In a pushbutton digit switch, this rotor shows a numeral and turns one tenth of a turn per press. The timer holds three, so 150,000 a year. Origin in mm on the axle, mid-module: x back, y up, z right.
- Axle diameter 2.4, between a floor at z −3.05 and a circuit board at z 3.2.
- Two pawls work in the layer z −2.95 to −1.85. They push backwards from x −3.6 to −0.6, at y ±3 to ±3.8.
- In the same layer a sprung 90° nose rests between two teeth, at 36° above the x axis.
- Other parts leave a radius of 9.3 free above z −1.5.
- Numerals are read from the front through an opening 3.5 wide and 6 high.
- A contact spring 0.12 thick, with holes of 1.3 at (±4.2, −6.6), is fixed to the right side and pressed against the board.
- 50,000 steps of any digit.

The rotor slides on its axle, on pawls and on a detent without grease, so I mould it in acetal. Numerals want a large drum and pawls a small star, so the two are stacked.

The drum has a radius of 9, which gives each numeral 5.65 of arc; small grooves mark the fields. It is cored to a rim and web of 1.1. The star stands out of the hollow into the pawls' layer. Its ten teeth reach a radius of 4.3, and a tooth tip moves 4.1 × sin 36° = 2.4 back in a step. Of the 3 of push, a pawl runs 0.9 free before it meets the tooth. The other 2.1 turn the star about 35°, and the sprung nose draws it through the last degree.

The bore is 2.6. A hub of 4.4 ends 0.25 below the board and limits tilt and end play. On the floor side only a ring of 3.8 touches, so it drags at a small radius.

Two studs of 1.2 pass through the contact spring and are staked into heads of 1.9.

The part in OpenSCAD (millimetres):

```openscad
// Wheel. Numeral drum and star; the studs are longer before they are staked over the wiper.

$fn = 96;

DRAFT = 0.5;
PITCH = 8;
WALL = 1.1;
CODE_T = 0.8;
FLOOR = -3.05;
LID = PITCH / 2 - CODE_T;
BLADE_LOW = -2.95;
BORE = 2.6;
POSITIONS = 10;
DRUM_R = 9;
DRUM_W = 3.5;
HUB_D = 4.4;
THRUST_D = 3.8;
PLAY = 0.25;
STEP = 360 / POSITIONS;
STAR_R = 4.3;
STAR_ROOT = 2.6;
TOOTH_R = 0.2;
TOOTH_BASE = 1.3;
WIPER_T = 0.12;
STUDS = [[-4.2, -6.6], [4.2, -6.6]];
STUD_D = 1.2;
STUD_HEAD_D = 1.9;
STUD_HEAD_H = 0.45;
TICK = 0.25;
eps = 0.01;

staked = true;

web = DRUM_W / 2 - WALL;
drum_h = DRUM_W - PLAY;
head = staked ? STUD_HEAD_H : STUD_HEAD_H * pow(STUD_HEAD_D / STUD_D, 2);

// Half the diagonal of a tick, at a depth below the drum's top; the draft widens it
function tick_r(depth) = (TICK / 2 + depth * tan(DRAFT)) * sqrt(2);

module drum() {
    difference() {
        translate([0, 0, DRUM_W / 2 - drum_h])
            cylinder(h = drum_h, r1 = DRUM_R - drum_h * tan(DRAFT), r2 = DRUM_R, $fn = 240);
        // ticks between the numerals' fields
        for (i = [0 : POSITIONS - 1])
            rotate([0, 0, (i + 0.5) * STEP])
                translate([DRUM_R, 0, DRUM_W / 2 - drum_h - eps])
                    cylinder(h = drum_h + 2 * eps, r1 = tick_r(drum_h + eps), r2 = tick_r(-eps), $fn = 4);
        translate([0, 0, web - DRUM_W])
            cylinder(h = DRUM_W, r = DRUM_R - WALL, $fn = 240);
    }
}

module star() {
    circle(r = STAR_ROOT);
    for (i = [0 : POSITIONS - 1])
        rotate([0, 0, (i + 0.5) * STEP]) {
            polygon([
                [STAR_ROOT - 0.15, -TOOTH_BASE / 2],
                [STAR_R - TOOTH_R, -TOOTH_R],
                [STAR_R - TOOTH_R, TOOTH_R],
                [STAR_ROOT - 0.15, TOOTH_BASE / 2]
            ]);
            translate([STAR_R - TOOTH_R, 0])
                circle(r = TOOTH_R);
        }
}

module stud() {
    translate([0, 0, -eps])
        cylinder(h = WIPER_T + 2 * eps, d = STUD_D);
    translate([0, 0, WIPER_T])
        cylinder(h = head, d = staked ? STUD_HEAD_D : STUD_D);
}

module wheel() {
    difference() {
        union() {
            drum();
            translate([0, 0, BLADE_LOW])
                linear_extrude(height = web - BLADE_LOW + eps)
                    star();
            translate([0, 0, web])
                cylinder(h = LID - PLAY - web, d = HUB_D);
            // a small thrust face drags little
            translate([0, 0, FLOOR + 0.02])
                cylinder(h = BLADE_LOW - FLOOR - 0.02 + eps, d = THRUST_D);
        }
        translate([0, 0, FLOOR - 1])
            cylinder(h = LID - FLOOR + 2, d = BORE);
    }
    for (p = STUDS)
        translate([p[0], p[1], DRUM_W / 2])
            stud();
}

wheel();
```
